The rotary table's iron housing has inspection windows in its top, each closed by a flat steel cover. We need the seal between cover and housing.

Take the cover's centre as datum. The cover is 84 x 48 with 6 mm corners, and its four M5 screws stand at 70 x 36. The window is 56 x 30 with 8 mm corners, and its centre lies 5.5 toward the rear.

Outside there is flood coolant with chips, two shifts a day. Inside, mineral oil splashes. When the table lies on its back, oil stands 9.5 above the window's rear edge. The housing breathes, so no pressure builds up. The covers come off now and then to inspect the gear teeth.

Each table has four windows and we build 40 tables a year, so plan for 160.

With no pressure behind it and two flat faces to seal, a plain sheet is enough. NBR stands mineral oil and coolant. At 160 a year the outline is laser-cut, which needs no tool.

- **Outline:** 84 x 48 with 6 mm corners, as the cover, so that no rubber stands out where chips would catch it.
- **Opening:** 56 x 30, set 5.5 to the rear like the window. No rubber hangs into the housing or hides the teeth.
- **Narrowest land:** 24 - 5.5 - 15 = 3.5 along the rear edge. It has to seal only 9.5 mm of standing oil.
- **Thickness:** 0.5, which the cover presses to about 0.4, a squeeze of one fifth.
- **Screw holes:** 5.5 for M5. They leave 5.2 of rubber toward the window and 3.25 toward the outer edge, so each hole is sealed all round.

CAD program (build123d, mm):

```python
"""Top gasket."""

from build123d import *

BELOW = (Align.CENTER, Align.CENTER, Align.MAX)
M4 = (4, 0.7)
M5 = (5, 0.8)
M6 = (6, 1)
M8 = (8, 1.25)
CLEAR = {M4: 4.5, M5: 5.5, M6: 6.6, M8: 9}
GASKET_T = 0.5
COVER_L = 84
COVER_W = 48
COVER_R = 6
COVER_Y = 44
COVER_SCREWS = (70, 36)
WINDOW_L, WINDOW_W, WINDOW_R = 56, 30, 8
WINDOW_Y = 49.5
FLIP = Rot(180, 0, 0)
COVER_HOLES = list(GridLocations(*COVER_SCREWS, 2, 2))


def drill(places, diameter, depth):
    with Locations(*places):
        Cylinder(diameter / 2, depth, align=BELOW, mode=Mode.SUBTRACT)


def flipped(places):
    return [place * FLIP for place in places]


with BuildPart() as gasket:
    with BuildSketch():
        RectangleRounded(COVER_L, COVER_W, COVER_R)
        with Locations((0, WINDOW_Y - COVER_Y)):
            RectangleRounded(WINDOW_L, WINDOW_W, WINDOW_R, mode=Mode.SUBTRACT)
    extrude(amount=GASKET_T)
    drill(flipped(COVER_HOLES), CLEAR[M5], GASKET_T)

result = gasket.part
```
